Design the pinion on the gearmotor that swings a robotic hand's thumb. It drives a gear of 35 teeth, module 0.5, 20 degree pressure angle and 3.5 mm width, at 16.25 mm centres.

The motor's shaft is 4 mm, with two flats 3 mm apart. They begin at a shoulder, level with the gear's lower face, and run 5.75 mm up; above them a 3 mm journal goes on to 7.85 mm. The motor's case lies 0.3 mm below the shoulder. A cover leaves 7.7 mm of height over the shoulder, and 8.3 mm over the journal alone. Beside the gear, above its teeth, a 16 mm magnet turns with it.

The shaft gives 1.12 N m, and up to 1.6 before its clutch slips, in both directions. The pinion must come off again for service, and mustn't creep up the shaft. Dry room, light grease, 300 a year.

Ratio and centres give 30 teeth on a 15 mm pitch circle. At clutch slip they carry 1.6 / 0.0075 = 213 N, which on 3.5 mm of width and module 0.5 bends them with roughly 340 MPa. 42CrMo4 takes that without case hardening.

The bore is broached to the shaft's two flats, which carry the torque both ways. A set screw then only has to stop the pinion from creeping. It can't go through the teeth, so a hub, 9 mm across and 3 mm long, stands on top. The M2 screw sits 4.7 mm above the shoulder: clear of the teeth, yet still on the flat, which ends at 5.75. The hub is narrow enough to pass the gear's magnet, 3.7 mm away, and the whole pinion, 6.5 mm high, stays under the cover.

The pinion rests on the shoulder, which is only 0.5 mm deep beside each flat. So the bore's lower mouth is countersunk to no more than 3.3 mm, which breaks the edges of its flats by 0.1 mm. A countersink of 4.6 mm, wider than the 4 mm shaft, would let the pinion drop 0.3 mm and rub on the motor's case. The small one is enough, as the shaft's 3 mm journal leads the way in.

It is turned, broached, then hobbed on its own bore so that the teeth run true. The screw's hole follows in a jig. Teeth are thinned by 0.05 mm for backlash.

The part in build123d (millimetres):

```python
"""Thumb pinion."""

import math
from functools import cache
from build123d import *

EDGE_BREAK = 0.1  # at the bore's lower mouth; the pinion rests on the shaft's shoulder there
SHAFT_D = 4
SHAFT_FLAT = 1.5
FLAT_PLAY = 0.04
D_PILOT = 3
MODULE = 0.5
PINION_TEETH = 30
GEAR_WIDTH = 3.5
BACKLASH = 0.05
PINION_HUB, PINION_SCREW = (9, 3), 4.7  # hub: diameter, length
CUT = Mode.SUBTRACT
X = Vector(1, 0, 0)
Z = Vector(0, 0, 1)
SIDES = (-1, 1)


def outline(corners):
    """A sketch through corners (u, v) or (u, v, radius)."""
    points, ends = [Vector(c[0], c[1]) for c in corners], []
    for k, (p, c) in enumerate(zip(points, corners)):
        a, b = (points[k - 1] - p).normalized(), (points[(k + 1) % len(points)] - p).normalized()
        r, half = c[2] if len(c) > 2 else 0, math.radians(a.get_angle(b)) / 2
        ends.append((p + a * (r / math.tan(half)), p + (a + b).normalized() * (r / math.sin(half) - r), p + b * (r / math.tan(half))) if r else (p,))
    with BuildSketch(mode=Mode.PRIVATE) as sketch:
        with BuildLine():
            for before, corner in zip([ends[-1], *ends], ends):
                if (before[-1] - corner[0]).length > 1e-6:
                    Line(before[-1], corner[0])
                if len(corner) > 1:
                    ThreePointArc(*corner)
        make_face()
    return sketch.sketch


def plan(corners, z0, z1, mode=Mode.ADD):
    """Extrudes an outline in (x, y) from z0 to z1."""
    return extrude(Plane.XY.offset(z0) * outline(corners), z1 - z0, dir=Z, mode=mode)


def turned(corners, mode=Mode.ADD, at=Location()):
    """Revolves an outline in (radius, z) about Z."""
    return revolve(at * (Plane.XZ * outline(corners)), Axis.Z.located(at), mode=mode)


def along(start, way):
    return Plane(Vector(start), z_dir=way).location


def boss(d, start, way, length, mode=Mode.ADD, draft=0):
    """A round boss, or with CUT a hole; with draft it widens from its start."""
    turned([(0, 0), (d / 2, 0), (d / 2 + length * math.tan(math.radians(draft)), length), (0, length)], mode, along(start, way))


def hole(d, start, way, depth, sink=0):
    """A hole, its mouth countersunk by sink."""
    boss(d, start, way, depth, CUT)
    if sink:
        turned([(0, 0), (d / 2 + sink, 0), (d / 2, sink), (0, sink)], CUT, along(start, way))


def polar(radius, degrees):
    return radius * math.cos(math.radians(degrees)), radius * math.sin(math.radians(degrees))


def output_profile():
    """Corners of the bore that takes a gearmotor's output, with its two flats."""
    r, flat = SHAFT_D / 2, SHAFT_FLAT + FLAT_PLAY
    half = math.sqrt(r * r - flat * flat)
    return [corner for s in SIDES for corner in ((s * flat, s * half), (0, s * r * r / half, r), (-s * flat, s * half))]


def d_bore(length):
    """A broached bore for a gearmotor's output, which enters from below. Its flats carry the torque."""
    plan(output_profile(), 0, length, CUT)
    hole(D_PILOT, (0, 0, 0), Z, length, SHAFT_FLAT + FLAT_PLAY - D_PILOT / 2 + EDGE_BREAK)


def spur_teeth(teeth):
    """A sketch of an involute spur gear, 20 degrees."""
    pitch = MODULE * teeth / 2
    base, root, tip = pitch * math.cos(math.radians(20)), pitch - 1.25 * MODULE, pitch + MODULE
    involute = lambda r: math.degrees(math.tan(a := math.acos(min(base / r, 1))) - a)
    half = lambda r: 90 / teeth - math.degrees(BACKLASH / 2 / pitch) + involute(pitch) - involute(r)
    with BuildSketch(mode=Mode.PRIVATE) as sketch:
        with BuildLine():
            for k in range(teeth):
                at = 360 * k / teeth
                for s in SIDES:
                    ThreePointArc([polar(r, at + s * half(r)) for r in (root, pitch, tip)])
                Line(polar(tip, at - half(tip)), polar(tip, at + half(tip)))
                Line(polar(root, at + half(root)), polar(root, at + 360 / teeth - half(root)))
        make_face()
    return sketch.sketch


@cache
def make_thumb_pinion():
    d, length = PINION_HUB
    with BuildPart() as part:
        extrude(spur_teeth(PINION_TEETH), GEAR_WIDTH, dir=Z)
        boss(d, (0, 0, GEAR_WIDTH), Z, length)
        d_bore(GEAR_WIDTH + length)
        hole(2, (d / 2, 0, PINION_SCREW), -X, d / 2)
    return part.part


result = make_thumb_pinion()
```
